When a vacuum interrupter breaks a current, its arc throws off metal vapour and droplets. The thin steel bellows round the moving stem must be kept from them. Design the part that screens it.

1. The stem is 25 mm in diameter and steps up to 31 mm. The part sits against that shoulder and moves with the stem through 13 mm.
2. The bellows, 47 mm outside and 34 mm inside, hangs below the shoulder. Its upper end is joined vacuum-tight to this part.
3. The contacts are 52 mm across. The back of the moving one is 20.5 mm above the shoulder.
4. A fixed shield with a bore of 64 mm surrounds the contacts. With these open it ends 5.5 mm below the shoulder.
5. High voltage stands inside the interrupter, so sharp edges are not allowed.
6. All joints are brazed in a vacuum furnace.
7. Yearly need: 1,800, three for each breaker.

An upturned cup over the end of the bellows does the screening. It is 56 mm across, wider than the contacts and the bellows. Vapour that flies straight from the contacts and clears its rim is already outside the bellows and can't come back to it. The skirt reaches 16 mm down over the first folds, against what rebounds from the walls. To the fixed shield 4 mm remain all round.

The cup is drawn from 1 mm stainless 304L, which stands the furnace and takes the braze. Its flat top is also the bellows' end plate. The corner's inside radius is 3 mm, so the flat underneath is 48 mm wide and the 47 mm bellows lies on it fully.

The hole is 25.1 mm, which leaves 0.05 mm for braze all round the stem, and the shoulder sets the height. After trimming and piercing the cup is barrel-polished, so that no burr can start a discharge.

The part in CadQuery (millimetres):

```python
"""Bellows shield, the way up that it is fitted.

z = 0 is the underside of its flat top, where the bellows ends; the stem's shoulder lies on the upper face, z = 1.
"""

import cadquery as cq

BRAZE = 0.1  # on the diameter of a brazed seat
STEM_D = 25
BELLOWS_SHIELD_R, BELLOWS_SHIELD_L = 27, 16
SHIELD_T = 1
BEND_R = 3 * SHIELD_T  # inside the bend

seat_r = (STEM_D + BRAZE) / 2
outer_r = BELLOWS_SHIELD_R + SHIELD_T
bend_x = BELLOWS_SHIELD_R - BEND_R

shield = (
    cq.Workplane("XZ")
    .moveTo(seat_r, 0)
    .lineTo(bend_x, 0)
    .tangentArcPoint((BELLOWS_SHIELD_R, -BEND_R), relative=False)
    .lineTo(BELLOWS_SHIELD_R, -BELLOWS_SHIELD_L)
    .lineTo(outer_r, -BELLOWS_SHIELD_L)
    .lineTo(outer_r, -BEND_R)
    .tangentArcPoint((bend_x, SHIELD_T), relative=False)
    .lineTo(seat_r, SHIELD_T)
    .close()
    .revolve(360, (0, 0, 0), (0, 1, 0))
)

result = shield
```
